A track roller turns in oil round this fixed part, which passes the chassis's weight from the side beam to the roller.

- Beam: two walls 7.94 mm thick, 204.1 mm apart inside, with a 0.5 mm shim at each. Each wall has a slot 25 mm wide, open below, with a round crown. The finished roller is lifted in from below and must not drop out or slip.
- From the roller's middle, each way: a bronze bush of 35 mm bore at 39.4 to 69.4 mm; a thrust sleeve of 35 mm bore at 69.6 to 91.6 mm; a collar of 30 mm bore, pressed on oil-tight, at 91.6 to 101.6 mm.
- Oil is filled in from one end and must come out between the bushes.
- Worst load: 55 kN on the roller when a rock lifts the machine.
- Needed: 900 a year, for work in mud.

Bending and wear decide the material. Each bush brings 27.5 kN, 50.7 mm inside its support: 1.39 kNm / 4,180 mm³ = 333 MPa on the journal. I use 42CrMo4, turned, then hardened and ground on the 34.92 mm journal that the bushes run on.

Each end steps down to 30.04 mm for the collar's press fit, then to a spigot 24.6 mm across and 7 mm long. The spigots stand in the slots and bear on the crowns over 6 mm: 27,500 / (24.6 × 6) = 186 MPa. The weight therefore needs no friction. Overall length is 217.1 mm, so each spigot ends 1.4 mm inside the wall's outer face and a washer there clamps the wall, not the spigot.

An M16 thread in each end takes the clamping screw. It begins behind the spigot, which stays free of preload.

One end is drilled deeper for oil, with a thread for a plug. A 4 mm cross hole opens 25 mm from the middle, between the bushes.

The part in CadQuery (millimetres):

```python
"""Roller shaft."""

import math
import cadquery as cq

THIN = 7.94
BEAM_W = 220
BEAM_INSIDE = BEAM_W - 2 * THIN
ROLLER_SLOT_W = 25
JOURNAL_D = 34.92
COLLAR_BORE = 30
COLLAR_T = 10
COLLAR_FIT = 0.04
OIL_HOLE = (9, 86)
OIL_CROSS_D = 4
OIL_CROSS_DEPTH = 83.5
FILLER_D = 10
FILLER_L = 8
ROLLER_SHIM = 0.5  # chosen at each end, to suit the welded walls
ROLLER_SHAFT_L = BEAM_INSIDE - 2 * ROLLER_SHIM  # between its shoulders
ROLLER_SPIGOT_L, ROLLER_SPIGOT_PLAY = 7, 0.4  # a spigot at each end bears in the wall's slot, and stops short of the washer
ROLLER_SPIGOT_D, ROLLER_END = ROLLER_SLOT_W - ROLLER_SPIGOT_PLAY, ROLLER_SHAFT_L / 2 + ROLLER_SPIGOT_L
ROLLER_HOLE_D = 17
ROLLER_BOLT_HOLE, ROLLER_FILLER_DEPTH = (14, 39, 16, 31), 45


def half_section(points):
    """The (r, z) outline of a round piece."""
    return cq.Workplane("XZ").polyline(points).close()


def both_ends(points):
    """A half outline, completed across its second axis' zero."""
    return [*points, *((a, -b) for a, b in reversed(points))]


def drilled(d, depth, tap_d=0, tap_depth=0, point=118):
    """The (r, z) outline of a blind hole, down from z = 0; a thread stands at its major diameter."""
    mouth = [(tap_d / 2, 0), (tap_d / 2, -tap_depth), (d / 2, -tap_depth)] if tap_d else [(d / 2, 0)]
    return [(0, 0), *mouth, (d / 2, -depth), (0, -depth - d / 2 / math.tan(math.radians(point / 2)))]


def blind_hole(*sizes, **more):
    return half_section(drilled(*sizes, **more)).revolve(360, (0, 0, 0), (0, 1, 0))


def collar_seat(back):
    """A shaft as (r, z), from just inside a collar's back to the journal."""
    r, journal, shoulder = (COLLAR_BORE + COLLAR_FIT) / 2, JOURNAL_D / 2, back - COLLAR_T
    return [(r, back - 1), (r, shoulder), (journal - 0.4, shoulder), (journal, shoulder - 1)]


def oil_way(end, filler_depth):
    """In from a shaft's end past the filler plug, and out between the bushes."""
    way = blind_hole(*OIL_HOLE, FILLER_D, filler_depth + FILLER_L + 2).translate((0, 0, end))
    cross = cq.Workplane("XZ").center(0, end - OIL_CROSS_DEPTH).circle(OIL_CROSS_D / 2).extrude(JOURNAL_D)
    return way.union(cross)


def roller_spigot():
    """As (r, z), from the shaft's end to its shoulder."""
    r = ROLLER_SPIGOT_D / 2
    return [(r - 0.5, ROLLER_END), (r, ROLLER_END - 0.5), (r, ROLLER_SHAFT_L / 2)]


def roller_shaft_end():
    """Half of the shaft as (r, z), from the spigot's shoulder inward."""
    seat = collar_seat(ROLLER_SHAFT_L / 2)
    return [(seat[0][0] - 0.5, ROLLER_SHAFT_L / 2), *seat]


oil = oil_way(ROLLER_END, ROLLER_FILLER_DEPTH)
shaft = half_section(both_ends([(0, ROLLER_END), *roller_spigot(), *roller_shaft_end()])).revolve(
    360, (0, 0, 0), (0, 1, 0)
)
for hole in (
    blind_hole(*ROLLER_BOLT_HOLE),
    blind_hole(ROLLER_HOLE_D, ROLLER_SPIGOT_L),  # the thread begins behind the spigot
):
    hole = hole.translate((0, 0, ROLLER_END))
    shaft = shaft.cut(hole).cut(hole.rotate((0, 0, 0), (1, 0, 0), 180))

result = shaft.cut(oil)
```
